Please design the front half of a 160 mm ball, a child's tabletop robot. Datum: ball centre, z out of the face, y up.

- Rear half: meets you at z = 0 with a lip 3 mm high, 156.8 across its tip, tapered 5°.
- Touchscreen: glass 121 x 76, front at z = 16.5, picture 110.7 x 62.3, sealed by foam 1 mm thick when squeezed.
- Its carrier: bears at z = 16.5, 2.9 mm screws at (±48, 50) and (±50, -48). Collars of 6.25 bore, 3 high, take the upper pair of bosses.
- Speakers: 28 x 9, upright, at x = ±67.5.
- Button above the screen: one finger, under 1.7 N, nothing detachable. Its steel leaf, 7 wide and 0.5 thick, screws on at (0, 37.6), z = 25, and presses a switch at (0, 47.5).
- Switch board: 34 x 20 about (0, 44), top at z = 21.25, 2.2 mm screws at (±12.5, 39.5). Its switch is 3.1 high and travels 0.25.

It must survive 850 mm falls. 3,000 a year.

Everything the child sees or presses can be drawn along z, so I mould the shell in ABS in a two-plate mould, with 2.5 mm walls. An elliptical scoop, 149 x 97 at its rim, leads down to a window 113 x 55. That hides 3.65 mm of the picture at top and bottom, and its corners, so the software must keep all that matters inside the window. The foam seats on a land at z = 17.5.

The button is a tongue of the shell itself, freed by a U-shaped slit, so nothing can come off. It is 1.2 mm thick but bends in a strip of 0.6 mm, which is an eighth as stiff and keeps the press light. Two rails beside the leaf land on the switch board as a stop, and a rib over the leaf blocks prising.

Leaf boss and board bosses are formed by the same mould half, which holds the small gap at the switch. Five slots on each side, about 1.4 mm wide, let the sound out, and ribs fence them into ducts. The carrier bosses have 0.6 mm chamfers to find the collars.

The part in build123d (millimetres):

```python
"""Front shell."""

import math
from functools import cache
from build123d import *

BALL_R = 80
WALL = 2.5
DRAFT, RIB_DRAFT, SHUT_OFF = 1, 0.5, 4  # the last where steel shuts on steel
RIB = 1.1  # at its tip
LIP_H, LIP_T, LIP_PLAY, LIP_TAPER = 3, 0.9, 0.15, 5  # the taper draws the halves round as they close
CORE_ROUND = 1
LEAD_IN = 0.6  # chamfers on the carrier's bosses, of which the upper pair enters the collars
INNER_R = BALL_R - WALL
WINDOW_W, WINDOW_H, WINDOW_SIDE_R, WINDOW_CORNER_R = 113, 55, 80, 16
WINDOW_Z = 18.5
LAND_Z = 17.5  # the gasket's seat behind the window
RIM_W, RIM_H, RIM_ROUND = 149, 97, 2.5  # the scoop's rim is an ellipse, seen along z
SCOOP_SAG = 2.5  # how hollow the scoop's wall is where it is longest
SLOT_W = 1.3
SLOTS = [((61.5, 0), (69, 0)), ((61, 8), (68, 9)), ((60, 16), (64.5, 17.5))]  # inner and outer end, in one quarter of the face
DUCT_Y, DUCT_OUT, DUCT_R = 20, 70.7, 39  # two straight ribs and a bowed one fence each row of slots in closely
SLIT_W, SLIT_X = 1, 7.6
SLIT_ROOT_Y, SLIT_ARC_Y, SLIT_TOP_Y = 31.6, 35, 41
TONGUE_T, THIN_Y, TONGUE_SLOPE = 1.2, 32.2, 32  # the slope is from z, at the root
TIP_Z = 39.2  # the slit would leave a knife edge at the tongue's tip: it is blunted here
HINGE_Y, HINGE_Z, HINGE_L, HINGE_T, HINGE_ROUND = 32.6, 25.4, 4.5, 0.6, 2  # the thin strip at the root in which the tongue bends: its middle and sizes
BROW_W, BROW_L, BROW_Z, BROW_TAPER = 9, 5.5, 36.3, 5  # a block at the slit's crown, which carries the outward stop
LEAF_T = 0.5
LEAF_Z = 25
LEAF_SCREW_Y = 37.6
BUTTON_GAP = 0.15  # at the leaf's tip, before it meets the switch; the leaf's and the board's seats lie in one half of the mould
RAIL_X, RAIL_YS = 4.3, (34.7, 38.6)  # two rails clock the leaf, and land on the switch board as the inward stop
RAIL_GAPS = (0.25, 0.4)  # under their two ends: they land only after the switch has clicked
STOP_W, STOP_Y, STOP_GAP = 6, 43, 0.15  # a rib over the leaf: the tongue cannot be prised out
PILOT_D = 2.3
BOSS_D = 6
SMALL_PILOT_D = 1.75
SMALL_BOSS_D = 4.6
SQUEEZE = 1 / 3  # share of its thickness that each foam gives, at about 50 kPa
GASKET_T = 1.5
DECK_Z = LAND_Z - GASKET_T * (1 - SQUEEZE)  # front of glass and carrier
CARRIER_SCREWS = [(side * x, y) for x, y in ((48, 50), (50, -48)) for side in (-1, 1)]
COLLAR_H = 3
SWITCH_BOARD_Y = 44
SWITCH_HOLES = [(-12.5, -4.5), (12.5, -4.5)]
SWITCH_H = 3.1
SWITCH_SEAT_Z = LEAF_Z - LEAF_T - BUTTON_GAP - SWITCH_H  # the board's top, on two bosses of the front shell
UP = (Align.CENTER, Align.CENTER, Align.MIN)


def slope(degrees):
    return math.tan(math.radians(degrees))


def peg(x, y, d, tip, root, draft=DRAFT):
    """A round boss or core pin along z: d across at its tip, growing by the draft toward its root."""
    way, long = math.copysign(1, root - tip), abs(root - tip)
    plane = Plane((x, y, tip), z_dir=(0, 0, way))
    return Solid.make_cone(d / 2, d / 2 + long * slope(draft), long, plane) if draft else Solid.make_cylinder(d / 2, long, plane)


def pilot(x, y, d, mouth, floor):
    """The cored hole in which a screw forms its thread."""
    return peg(x, y, d, mouth, floor, -RIB_DRAFT)


def rib(a, b, tip, root):
    """A drafted rib along z between the points a and b."""
    run = Vector(*b) - Vector(*a)
    across = Vector(-run.Y, run.X).normalized()
    ends = [(tip, RIB / 2), (root, RIB / 2 + abs(root - tip) * slope(RIB_DRAFT))]
    corners = [Vector(*a, z) + across * half * side for side in (1, -1) for z, half in ends[::side]]
    return Solid.extrude(Face(Wire.make_polygon(corners)), run)


def outward(x, y, r):
    """The point at radius r on the ray through x, y."""
    return x * r / math.hypot(x, y), y * r / math.hypot(x, y)


def hemisphere(r, side):
    return Solid.make_sphere(r, angle1=min(0, 90 * side), angle2=max(0, 90 * side)).rotate(Axis.Z, -90)


@cache
def window_outline():
    with BuildSketch() as window:
        Rectangle(WINDOW_W + 1, WINDOW_H)
        for side in (-1, 1):
            with Locations((side * (WINDOW_SIDE_R - WINDOW_W / 2), 0)):
                Circle(WINDOW_SIDE_R, mode=Mode.INTERSECT)
        fillet(window.vertices().filter_by(lambda v: abs(v.Y) > 1), WINDOW_CORNER_R)
    return window.face()


def scoop_point(edge, t):
    """The scoop's wall runs straight out from a point on the window's edge (t = 0) to the rim (t = 1), in a shallow arc."""
    share = math.hypot(edge.X / (RIM_W / 2), edge.Y / (RIM_H / 2))
    x, y = edge.X / share, edge.Y / share
    low, high = Vector(edge.X, edge.Y, WINDOW_Z), Vector(x, y, math.sqrt(BALL_R**2 - x * x - y * y))
    chord, longest = high - low, math.sqrt(BALL_R**2 - (RIM_H / 2) ** 2) - WINDOW_Z
    hollow = chord.cross(Vector(x, y).cross(chord)).normalized() * SCOOP_SAG * (chord.Z / longest) ** 2
    return low + chord * t + hollow * 4 * t * (1 - t)


def ring_through(points):
    """A smooth closed curve in four lengths: top, bottom and two sides."""
    n, quarter = len(points), len(points) // 4
    way = lambda k: (points[(k + 1) % n] - points[k - 1]) * (2 / 3) - (points[(k + 2) % n] - points[k - 2]) / 12
    return Wire([Edge.make_spline([points[(k + j) % n] for j in range(quarter + 1)], [way(k), way((k + quarter) % n)], parameters=list(range(quarter + 1)), scale=False)
                 for k in range(quarter // 2, n, quarter)])


@cache
def scoop(wall=0.0, stations=64):
    """What the face's recess takes out of the ball; with a wall, the same body so much larger."""
    outline = window_outline().outer_wire()
    start = outline.param_at_point((0, -WINDOW_H / 2, 0))
    edge = [outline.position_at((start + k / stations) % 1) for k in range(stations)]

    def point(k, t):
        round_it = scoop_point(edge[(k + 1) % stations], t) - scoop_point(edge[k - 1], t)
        normal = round_it.cross(scoop_point(edge[k], t + 0.01) - scoop_point(edge[k], t)).normalized()
        return scoop_point(edge[k], t) + normal * math.copysign(wall, normal.dot(edge[k]))

    rows = [[point(k, t) for k in range(stations)] for t in (0, 0.325, 0.65, 0.975, 1.3)]
    rings = [ring_through(row) for row in rows]
    floor, roof = (ring_through([Vector(p.X, p.Y, z) for p in row]) for row, z in ((rows[0], LAND_Z - 4), (rows[-1], BALL_R + 10)))
    sides = [Shell.make_loft([floor, rings[0]], ruled=True), Shell.make_loft(rings), Shell.make_loft([rings[-1], roof], ruled=True)]
    return Solid(Shell([Face(floor), *(face for side in sides for face in side.faces()), Face(roof)]))


def rim_edges(half):
    """Where the scoop meets the ball."""
    return [edge for edge in half.faces().filter_by(GeomType.SPHERE)[0].edges() if edge.geom_type != GeomType.CIRCLE]


def slit_outline(width):
    """The U round the button's tongue, seen along z."""
    rise = SLIT_TOP_Y - SLIT_ARC_Y
    with BuildSketch() as slit:
        with BuildLine():
            for off in (-width / 2, width / 2):
                EllipticalCenterArc((0, SLIT_ARC_Y), SLIT_X + off, rise + off, start_angle=0, arc_size=180)
                for side in (-1, 1):
                    Line((side * (SLIT_X + off), SLIT_ARC_Y), (side * (SLIT_X + off), SLIT_ROOT_Y))
            for x in (-SLIT_X, SLIT_X):
                ThreePointArc((x - width / 2, SLIT_ROOT_Y), (x, SLIT_ROOT_Y - width / 2), (x + width / 2, SLIT_ROOT_Y))
        make_face()
    return slit.face()


@cache
def front_skin():
    """The front half as a solid: all that the mould's cavity forms."""
    low, high = LAND_Z + 1, SLIT_TOP_Y + 6
    slit = [Pos(0, 0, z) * slit_outline(SLIT_W + 2 * (z - low) * slope(RIB_DRAFT)) for z in (LAND_Z - 1, high)]
    ends = {tuple((sx * x, sy * y) for x, y in slot) for slot in SLOTS for sx in (-1, 1) for sy in (-1, 1)}
    with BuildPart() as skin:
        add(hemisphere(BALL_R, 1))
        add(scoop(), mode=Mode.SUBTRACT)
        fillet(rim_edges(skin), RIM_ROUND)
        loft(slit, ruled=True, mode=Mode.SUBTRACT)
        with BuildSketch(Plane.XY.offset(TIP_Z)):
            with Locations((0, SLIT_ARC_Y)):
                Ellipse(SLIT_X, SLIT_TOP_Y - SLIT_ARC_Y)
        extrude(amount=high - TIP_Z, mode=Mode.SUBTRACT)
        with BuildSketch(Plane.XY.offset(high)):  # ten sound slots
            for inner, outer in sorted(ends):
                SlotCenterPoint((Vector(inner) + Vector(outer)) / 2, outer, SLOT_W + (high - low) * slope(DRAFT))
        extrude(amount=LAND_Z - 1 - high, taper=RIB_DRAFT, mode=Mode.SUBTRACT)
    return skin.part


def hinge_relief():
    """Thins the tongue's root to its hinge, with a blend at each end. It runs past the slit, whose blade shuts on its slopes"""
    along = Vector(0, 1).rotate(Axis.Z, -TONGUE_SLOPE)
    inward = along.rotate(Axis.Z, -90)
    low, high = (Vector(HINGE_Y, HINGE_Z) + inward * HINGE_T / 2 + along * end * HINGE_L / 2 for end in (-1, 1))
    clear = high + inward * TONGUE_T
    with BuildPart() as relief:
        with BuildSketch(Plane.YZ) as profile:
            Polygon((low.X - (low.Y - LAND_Z) * slope(SHUT_OFF), LAND_Z), (clear.X, LAND_Z), clear, high, low, align=None)
            fillet(profile.vertices().sort_by_distance(low)[0], HINGE_ROUND)
            fillet(profile.vertices().sort_by_distance(high)[0], HINGE_T * 0.8)
        extrude(amount=2 * SLIT_X, both=True)
        with BuildSketch(Plane.XY.offset(LAND_Z)):
            Rectangle(2 * (SLIT_X + SLIT_W), 2 * BALL_R)
        extrude(amount=TIP_Z - LAND_Z, taper=DRAFT, mode=Mode.INTERSECT)
    return relief.part


def button_rail(x):
    """Its end is sloped, so that it lies flat on the switch board under a hard push"""
    rail = rib((x, RAIL_YS[0]), (x, RAIL_YS[1]), SWITCH_SEAT_Z, TIP_Z)
    rise = (RAIL_GAPS[1] - RAIL_GAPS[0]) / (RAIL_YS[1] - RAIL_YS[0])
    return rail.split(Plane((0, RAIL_YS[0], SWITCH_SEAT_Z + RAIL_GAPS[0]), z_dir=(0, -rise, 1)))


def duct_fence(side):
    """The bowed rib outside a row of slots"""
    x, top = side * (DUCT_OUT - DUCT_R), BALL_R / 2
    ring = peg(x, 0, 2 * (DUCT_R + RIB), LAND_Z, top, RIB_DRAFT) - peg(x, 0, 2 * DUCT_R, LAND_Z, top, -RIB_DRAFT)
    return ring & Pos(side * DUCT_OUT, 0) * Box(DUCT_R, 2 * DUCT_Y, BALL_R, align=UP, mode=Mode.PRIVATE)


@cache
def front_room():
    """The front half's hollow, round its bosses and ribs: all that the mould's core forms"""
    relief, rails, fences = hinge_relief(), [button_rail(side * RAIL_X) for side in (-1, 1)], [duct_fence(side) for side in (-1, 1)]
    behind_land = Solid.make_box(2 * BALL_R, 2 * BALL_R, LAND_Z, Plane((-BALL_R, -BALL_R, 0)))
    with BuildPart() as thinned:  # the wall is thinner at the tongue and round its slit, but full at the slit's ends
        for z, more, start in ((LAND_Z - 1, 2.2 * SLIT_W, THIN_Y), (SLIT_TOP_Y + 6, 1.2 * SLIT_W, THIN_Y + 2)):
            with BuildSketch(Plane.XY.offset(z)):
                with BuildLine():
                    arc = EllipticalCenterArc((0, SLIT_ARC_Y), SLIT_X + more, SLIT_TOP_Y - SLIT_ARC_Y + more, start_angle=0, arc_size=180)
                    Polyline(arc @ 1, (-SLIT_X - more, start), (SLIT_X + more, start), arc @ 0)
                make_face()
        loft(ruled=True)
        add(scoop(TONGUE_T), mode=Mode.SUBTRACT)
    with BuildPart() as room:
        add(hemisphere(INNER_R, 1))
        add(scoop(WALL) - behind_land, mode=Mode.SUBTRACT)
        fillet(rim_edges(room), CORE_ROUND)
        add(thinned.part)
        add(relief)
        add(peg(0, 0, 2 * (INNER_R + LIP_T + LIP_PLAY), LIP_H + 0.3, -1, LIP_TAPER))  # rebate for the lip
        with BuildSketch(Plane.XY.offset(BROW_Z)):
            with Locations((0, SLIT_TOP_Y - 2)):
                Rectangle(BROW_W, BROW_L, align=(Align.CENTER, Align.MIN))
        extrude(amount=2 * BROW_L, taper=-BROW_TAPER, mode=Mode.SUBTRACT)
        add(rib((-STOP_W / 2, STOP_Y), (STOP_W / 2, STOP_Y), LEAF_Z + STOP_GAP, BROW_Z + 1), mode=Mode.SUBTRACT)
        add([*rails, peg(0, LEAF_SCREW_Y, SMALL_BOSS_D, LEAF_Z, TIP_Z, RIB_DRAFT)], mode=Mode.SUBTRACT)
        add(pilot(0, LEAF_SCREW_Y, SMALL_PILOT_D, LEAF_Z, TIP_Z) - scoop(TONGUE_T))
        for x, y in SWITCH_HOLES:
            add(peg(x, SWITCH_BOARD_Y + y, SMALL_BOSS_D, SWITCH_SEAT_Z, BALL_R / 2 + 5, RIB_DRAFT), mode=Mode.SUBTRACT)
            add(pilot(x, SWITCH_BOARD_Y + y, SMALL_PILOT_D, SWITCH_SEAT_Z, TIP_Z) - scoop(WALL - 0.5))
        for x, y in CARRIER_SCREWS:
            deep = math.sqrt(INNER_R**2 - x * x - y * y) - 0.5
            add(peg(x, y, BOSS_D, DECK_Z + LEAD_IN, BALL_R / 2 + 5, RIB_DRAFT), mode=Mode.SUBTRACT)
            add(peg(x, y, BOSS_D - 2 * LEAD_IN, DECK_Z, DECK_Z + LEAD_IN, 45), mode=Mode.SUBTRACT)
            add(rib((x, y), outward(x, y, BALL_R), DECK_Z + COLLAR_H + 1, BALL_R / 2), mode=Mode.SUBTRACT)
            add(pilot(x, y, PILOT_D, DECK_Z, deep))
        for sx in (-1, 1):
            for sy in (-1, 1):
                add(rib((sx * (WINDOW_W / 2 - 3), sy * DUCT_Y), (sx * BALL_R, sy * DUCT_Y), LAND_Z, BALL_R / 2 + 5), mode=Mode.SUBTRACT)
        add(fences, mode=Mode.SUBTRACT)
    return room.part


with BuildPart() as shell:
    add(front_skin())
    add(front_room(), mode=Mode.SUBTRACT)

result = shell.part
```
